- Keeps hands out of the space under a lift platform, and lets the operator see in.
- The opening is 675 mm wide and 485 mm high, between two posts, a rail below and a beam above. Measure from its lower left corner.
- Four steel tabs stand in the opening's corners, each with an M6 thread 22 mm from the post and 30 mm from rail or beam. The frame is welded, so positions vary by up to 2 mm.
- The screws have captive 26 mm washers.
- Two air lines of 6 mm and two 3 mm leads pass under the beam, between 188 and 233 mm across, centred 15 mm below it.
- It is taken off for service.
- Indoor hall with some oil. Yearly need: 40.

Seeing in while keeping hands out asks for a clear, tough sheet. I choose 5 mm polycarbonate, which takes a knock without shattering, and rout it flat.

The sheet is 665 × 475 mm, 5 mm smaller than the opening on every side, so it goes in even when the welded frame is out of true. The four holes are 10 mm for M6 screws. That gives 2 mm all round for the tabs' scatter, and the 26 mm washers still cover the holes.

The lines under the beam would foul the top edge. A notch there, 69 mm wide and 15 mm deep, runs from 176 to 245 mm across the opening. It lets the guard come off without disconnecting anything. All corners, the notch's included, have a 6 mm radius, so that no sharp inner corner starts a crack.

The model, in CadQuery:

```python
"""Platform guard.

The origin is the middle of the face that lies on the tabs: x runs across, y up and z outward.
The opening's lower left corner is at x = -337.5, y = -242.5. The limits in GUARDS and TUBE_NOTCH
count from the machine's zero, where that corner is at x = -1300, z = 165.
"""

import cadquery as cq

TUBE = 50
HALF = TUBE / 2
TOWER_L = 1350
FRAME_Z = 115
END_X = HALF - TOWER_L
MID_X = -600
IN_X = END_X + HALF
BASE_Z = FRAME_Z + HALF
PROFILE = 40
BEAM_Z = 690
GUARD_T = 5
TAB_HOLE = 22
TAB_INSET = 30
GUARD_GAP = 5
LIFT_BAY = (IN_X, MID_X - HALF)
GUARDS = {"Platform guard": (*LIFT_BAY, BASE_Z + HALF, BEAM_Z - PROFILE)}  # openings: x0, x1, z0, z1
TUBE_NOTCH = ((-1124, -1055), (630, BEAM_Z))
GUARD_R = 6
GUARD_HOLE = 10


def side_guard(x0, x1, z0, z1, notch):
    u, v = notch
    cutout = (
        cq.Workplane("XY")
        .center((sum(u) - x0 - x1) / 2, (sum(v) - z0 - z1) / 2)
        .rect(u[1] - u[0], v[1] - v[0])
        .extrude(GUARD_T)
    )
    return (
        cq.Workplane("XY")
        .rect(x1 - x0 - 2 * GUARD_GAP, z1 - z0 - 2 * GUARD_GAP)
        .extrude(GUARD_T)
        .cut(cutout)
        .edges("|Z")
        .fillet(GUARD_R)
        .faces(">Z")
        .workplane(origin=(0, 0, 0))
        .rarray(x1 - x0 - 2 * TAB_HOLE, z1 - z0 - 2 * TAB_INSET, 2, 2)
        .hole(GUARD_HOLE)
    )


result = side_guard(*GUARDS["Platform guard"], TUBE_NOTCH)
```
